Ten of these carry the current from unit to unit in each home battery tower, so we need 500,000 a year. The pin points down from a plastic plug into a spring contact on the unit below.

z = 0 is the plug's upper face, where the pin must stop when pressed in from above.

- Plug: a 9 mm bore, 7 mm long, down to z = -7. Mating pushes the pin up, and lifting the unit pulls it down.
- Spring contact: made for a 6 mm pin; its lips close to 5.5 mm. Seated, they lie at z = -16.5, and the pin must touch them about 8 mm before that.
- Insulating cap on the pin's end: 5.4 mm outside, with a 3 mm bore 3.3 mm deep. It keeps fingers off the metal.
- Cable: 6 mm², with an M5 ring lug bolted on top under a 10 mm washer.

Load is 25 A, in still air at up to 45 °C outside.

Every surface is round about one axis, so the pin is turned, from free-cutting C360 brass, and silver plated for a low contact resistance. At 25 A its 6 mm shank carries 25 / 28.3 = 0.9 A/mm².

- **Length:** the metal's front shoulder lies at z = -24.5, which is 8 mm beyond the lips at -16.5.
- **Front:** a 3 mm spigot, slightly oversize and 3 mm long, holds the cap by a press fit. Behind it the pin widens from 5.4 to 6 mm over 1 mm, so that the lips ride from cap to metal without a step.
- **Seat:** a knurl on 9 mm grips the plastic against the push of mating. The 11.5 mm collar above it stops the pin at z = 0, takes the pull when the unit is lifted, and gives the lug a flat face wider than its washer.
- **Thread:** M5, 9 mm deep from the collar's top at z = 4. It ends at z = -5, 2 mm before the thinner shank begins.

The model, in CadQuery:

```python
"""Power pin, tip down. The plug's upper face, z = 0 in the brief, lies at z = 35 here."""

import cadquery as cq

PIN_D = 6
PIN_SEAT_D = 9
PIN_COLLAR_D = 11.5
PIN_COLLAR_H = 4
PIN_TAP = 9
CAP_D = 5.4
SPIGOT_D = 3
SPIGOT_L = 3
KNURL = 0.06
POWER_TIP = 10.5
WELL_Z = 28
PLUG_TAIL = 39


def power_tail(tail, toward):
    """A power contact's profile from its knurled seat to its tapped end."""
    seat = tail - toward * PIN_COLLAR_H
    return [(PIN_SEAT_D + KNURL, seat), (PIN_COLLAR_D, seat), (PIN_COLLAR_D, tail - toward * 0.3), (PIN_COLLAR_D - 0.6, tail)]


PIN_SHANK = [(PIN_D, WELL_Z), (PIN_SEAT_D - 1, WELL_Z), (PIN_SEAT_D + KNURL, WELL_Z + 1), *power_tail(PLUG_TAIL, 1)]
POWER_PIN_PROFILE = [(SPIGOT_D + KNURL, POWER_TIP - SPIGOT_L), (SPIGOT_D + KNURL, POWER_TIP), (CAP_D, POWER_TIP), (PIN_D, POWER_TIP + 1), *PIN_SHANK]
profile = [(0, POWER_TIP - SPIGOT_L), *POWER_PIN_PROFILE, (0, PLUG_TAIL)]

pin = (
    cq.Workplane("XZ")
    .polyline([(d / 2, z) for d, z in profile])
    .close()
    .revolve(360, (0, 0, 0), (0, 1, 0))
    .faces("<Z")
    .edges()
    .fillet(0.3)
)
pin = pin.faces(">Z").workplane(origin=(0, 0, PLUG_TAIL)).hole(5, PIN_TAP)  # tapped M5

result = pin
```
